- Hollow motor shaft of a robot's forearm and wrist drives. It carries magnets, brake disc and encoder ring, and turns the gear's cam.
- Datum: drive's mounting face; distances backward along the axis.
- Gear cam: 6.5 to 11, 10 mm bore with two flats 9.24 apart. The gear's cup closes the space at 3.1.
- Ball bearings, 10 × 19 × 5: at 12.5 to 17.5 and at 32.3 to 37.3. They must take the gear's thrust both ways.
- Magnet ring: 17 mm bore, 19 to 27.
- Brake disc: hub at 28.2 to 31.7, sliding on a 12 mm diameter with two flats 11 apart.
- Encoder ring: 10 mm bore, 37.3 to 40.8.
- A 6.5 mm tube, which turns with the gear's output, passes through. A plastic bush, 6.6 × 7.06 × 5, guides it; the bush is bonded in the shaft's bore at 35.8 to 40.8.
- Torque 0.15 N m, 4,000 rpm, gear 101:1.
- 200 a year.

Thrust comes from both directions, so a 12 mm collar stands between the two bearings and each inner ring butts on one end of it.

Torque is tiny: the thinnest wall, 1.05 mm under the cam's flats, sees about 1 MPa. Weight matters more, because the gear multiplies rotor inertia by 101² at the joint. That speaks for aluminium, and 7075-T6 keeps the thin flats and groove crisp.

All the seats are turned on one axis. The magnet ring is bonded on a 16.96 mm seat, against a lip 1 mm high. The cam lies between the ends of its two flats, 9.2 mm apart, and a circlip in a 9.6 mm groove. The shaft ends 1.2 mm short of the gear's cup. Two more flats on the collar let the brake disc slide.

The 7.1 mm bore clears the tube by 0.3 mm all round, and leaves 0.02 mm for the glue round its bush.

The part in build123d (millimetres):

```python
"""Rotor shaft B. z = 0 is the drive's mounting face, and backward is -z."""

from types import SimpleNamespace
from build123d import *

BEARINGS = {688: (8, 16, 5), 6800: (10, 19, 5), 6801: (12, 21, 5), 6802: (15, 24, 5), 6803: (17, 26, 5), 6804: (20, 32, 7), 6805: (25, 37, 7), 6004: (20, 42, 12)}
RECESS = 1.5
SMALL = SimpleNamespace(name="S", d=29, thick=1, hole=6, pcd=24, screw=1.6, room=4, gap=3.5, track=(12, 18), nonius=None, cap=1, eye=8, plug=9.6, plug_at=10, lead=2.4, brake_watts=2)
SENSOR_GAP = 1.4
ENCODER = 1.2
RING_PLAY = 0.5
CARRIER_HUB = 3.5
RING_HUB = 3
BRAKES = {"A": (27, 10, 0.06, 18), "B": (34, 10, 0.1, 32), "C": (46, 12, 0.35, 80), "D": (46, 14, 0.6, 100), "E": (46, 14, 0.8, 105), "F": (65, 15, 1.5, 230), "G": (65, 19, 2.5, 280), "H": (27, 10, 0.06, 18)}
CIRCLIPS = {8: (0.8, 7.6, 0.6, 3.2, 2.4, 1.5, 1.2), 10: (1, 9.6, 1.1, 3.3, 3, 1.8, 1.5), 12: (1, 11.5, 0.8, 3.3, 3.4, 1.8, 1.7), 15: (1, 14.3, 1.1, 3.6, 3.4, 2.2, 1.7),
            17: (1, 16.2, 1.2, 3.8, 3.4, 2.3, 1.7), 20: (1.2, 19, 1.5, 4, 4, 2.6, 2), 25: (1.2, 23.9, 1.7, 4.4, 4, 3, 2)}
GROOVE_PLAY = 0.1


def module_size(name, d, plate, gear, seat, output, reducer, motor, bearing, tube, bore, driver, rating, grams):
    m = SimpleNamespace(name=name, kit=name, d=d, ring=d, sunk=False, plate=plate, gear=gear, bearing=bearing, tube=tube, bore=bore, driver=driver, grams=grams)
    m.spigot, m.seat_pcd, m.seat_screw, m.seat_count = seat
    m.out, m.pilot, m.out_pcd, m.out_screw, m.out_count, m.dowel, m.pad = output
    m.frame, m.ratio = reducer
    m.stator, m.stack, m.winding, m.air_gap, m.rotor, m.torque = motor
    m.rated, m.peak, m.speed = rating
    m.shaft, m.race, m.width = BEARINGS[bearing]
    m.seat = m.race + 0.02  # both outer rings are bonded with retaining compound, the rear one on its shim
    m.rise = plate + m.seat_screw + 0.5  # the output face clears the seat's screw heads
    m.teeth = round(2.54 * m.frame, 1)  # pitch diameter
    m.lip = RECESS * (m.teeth > m.stator - 8)  # a gear that fills its case runs behind the bearing, and the seal gets a lip of its own
    m.mouth = RECESS - gear + m.lip + 0.5  # the flexspline's open end
    m.web = 2 if d < 90 else 2.5
    m.floor = -gear + RECESS - m.web - 0.5  # behind the housing's bulkhead
    m.stack_top = m.floor - 1 - (m.winding - m.stack) / 2
    m.back = m.floor - 2 - m.winding  # the housing's rear face
    m.brake, m.brake_length, m.hold, m.brake_grams = BRAKES[name]
    m.bed = m.back + (m.winding - m.stack) / 2 - m.brake_length  # the floor of the end shield; the brake's nose reaches in under the end windings
    m.shield = m.bed - m.web
    m.board = m.shield - driver.gap
    m.end = m.board - driver.thick - driver.room - driver.cap
    m.rings = m.board + SENSOR_GAP  # the face of the encoder rings
    m.shaft_end = m.rings + (RING_HUB + RING_PLAY if driver.nonius else ENCODER + 0.1)
    m.cam = round(m.mouth + 0.16 * m.teeth, 1)  # the wave generator's front face, where its circlip lies
    m.nose = m.cam + CIRCLIPS[m.shaft][0] + GROOVE_PLAY + CIRCLIPS[m.shaft][2]
    m.flats, m.collar = m.shaft - (0.8 if d < 55 else 1), m.shaft + 2
    return m


B = module_size("B", 52, 4, 13, (40, 47, 2.5, 4), (36, 14, 27, 3, 4, 2.5, 4), (11, 101), (40, 8, 16, 25.5, 17, 0.1), 6800, 6.5, 7.1, SMALL, (6.5, 11, 240), 140)
CUT = Mode.SUBTRACT
X, Y, Z = Vector(1, 0, 0), Vector(0, 1, 0), Vector(0, 0, 1)


def half_section(points):
    """The (radius, z) section of a turned piece."""
    with BuildSketch(Plane.XZ) as sketch:
        Polygon(*points, align=None)
    return sketch.sketch


def ring_section(inner, outer, z0, z1):
    return half_section([(inner / 2, z0), (outer / 2, z0), (outer / 2, z1), (inner / 2, z1)])


def outline(plane, corners, discs=(), holes=()):
    """A sketch on plane: a polygon whose corners (u, v) or (u, v, radius) may be rounded, with discs (u, v, d) added and holes taken out."""
    with BuildSketch(plane) as sketch:
        if corners:
            turn = sum(a[0] * b[1] - a[1] * b[0] for a, b in zip(corners, [*corners[1:], corners[0]]))
            Polygon(*[c[:2] for c in corners][::1 if turn > 0 else -1], align=None)
            for u, v, radius in (c for c in corners if len(c) > 2):
                fillet(sketch.vertices().sort_by_distance((u, v, 0))[0], radius)
        for group, mode in ((discs, Mode.ADD), (holes, CUT)):
            for u, v, d in group:
                with Locations((u, v)):
                    Circle(d / 2, mode=mode)
    return sketch.sketch


def slab(axis, start, end, corners=(), discs=(), holes=(), mode=Mode.ADD):
    """Extrudes an outline from start to end along an axis. The outline's (u, v) are (y, z) along x, (x, z) along y and (x, y) along z."""
    plane, way = {"x": (Plane.YZ.offset(start), X), "y": (Plane.XZ.offset(-start), Y), "z": (Plane.XY.offset(start), Z)}[axis]
    extrude(outline(plane, corners, discs, holes), end - start, dir=way, mode=mode)


def rectangle(u0, u1, v0, v1, radius=0):
    return [(u, v, radius) if radius else (u, v) for u, v in ((u0, v0), (u1, v0), (u1, v1), (u0, v1))]


def brake_sizes(m):
    """Its front face, and the diameters of its nose, its disc and the disc's hub."""
    nose = min(m.air_gap, m.brake)
    return m.bed + m.brake_length, nose, nose - (2 if m.d < 55 else 4), m.collar + (1.6 if m.d < 55 else 3)


def front_seat(m):
    return RECESS - m.gear - 1


def rear_seat(m):
    return m.shaft_end + CARRIER_HUB


def shaft_profile(m):
    """The collar stands between the two bearings, and so takes the gear's thrust both ways."""
    r, collar, bore, seat = m.shaft / 2, m.collar / 2, m.bore / 2, (m.rotor - 0.04) / 2
    front, rear, low = front_seat(m) - m.width, rear_seat(m) + m.width, m.stack_top - m.stack
    return [(bore, m.nose), (r - 0.2, m.nose), (r, m.nose - 0.2), (r, front), (collar, front), (collar, m.stack_top), (seat - 0.3, m.stack_top), (seat, m.stack_top - 0.3), (seat, low), (seat + 1, low),
            (seat + 1, low - 0.6), (collar, low - 0.6), (collar, rear), (r, rear), (r, m.shaft_end + 0.3), (r - 0.3, m.shaft_end), (bore, m.shaft_end)]


def circlip_groove(m):
    """Its diameter, and from where to where it runs."""
    thick, groove, *_ = CIRCLIPS[m.shaft]
    return groove, m.cam, m.cam + thick + GROOVE_PLAY


m = B

groove, *span = circlip_groove(m)
with BuildPart() as shaft:
    revolve(half_section(shaft_profile(m)), Axis.Z)
    revolve(ring_section(groove, m.collar, *span), Axis.Z, mode=CUT)
    for across, low, high in ((m.flats, m.mouth, m.nose), (m.collar - 1, m.shaft_end, brake_sizes(m)[0] + 0.2)):  # flats for the wave generator, and for the brake disc
        for side in (1, -1):
            slab("z", low, high, rectangle(side * across / 2, side * m.shaft, -m.shaft, m.shaft), mode=CUT)

result = shaft.part
```
